Background: the upper suspension arm of a load carrier has two legs of S355 tube, 28 × 3 mm. The spring and damper push down on the arm partway along, and the legs need stiffening there.

Measured along one leg from its inner pivot:

- A pivot tube of 32 mm diameter crosses at 0, and an eye of 32 mm diameter at 301 mm.
- The damper's force enters at 140 mm.
- The wheel pushes up at the eye with 2.6 kN on each leg, in a 3 g bump that repeats through the vehicle's life.
- The damper's bolt lies 32 mm above the leg's axis, and is drawn out across the top of the leg.
- Welds at the pivot tube and the eye must stay clear.
- Stones and mud.
- Yearly need: 240.

At the damper the leg bends with 2.6 × 161 = 419 Nm. The bare tube has 1,334 mm³ and would see 314 MPa, too close to yield for a welded part that is loaded again and again.

A plate on edge adds depth for little weight. It goes under the leg, because on top it would block the damper's bolt. It is laser-cut from 5 mm S355. At 40 mm deep it raises the section to about 4,440 mm³, and the stress falls to 94 MPa.

The moment fades toward both ends, so the plate tapers to 5 mm there. It runs from 26 to 270 mm, clear of the welds at the pivot tube and the eye. At its ends the bare tube sees only about 60 MPa. The lower corners are rounded to 20 mm, so the depth changes gently.

The model, in CadQuery:

```python
"""Tandem leg rib. x runs along the leg from its inner pivot; y points down from the leg's axis."""

import cadquery as cq

ARM = 300
LEG_D = 28
RIB_T = 5
RIB_DEPTH = 40
REAR_DAMPER_AT = 140

start = 26
end = ARM - 30
deepest = REAR_DAMPER_AT
depth = RIB_DEPTH
tube_d = LEG_D

foot = tube_d / 2
result = (
    cq.Workplane("XY")
    .workplane(offset=-RIB_T / 2)
    .polyline([
        (start, foot),
        (end, foot),
        (end, foot + 5),
        (deepest + 18, foot + depth),
        (deepest - 18, foot + depth),
        (start, foot + 5),
    ])
    .close()
    .extrude(RIB_T)
    .faces(">Y")
    .edges("|Z")
    .fillet(20)
)
```
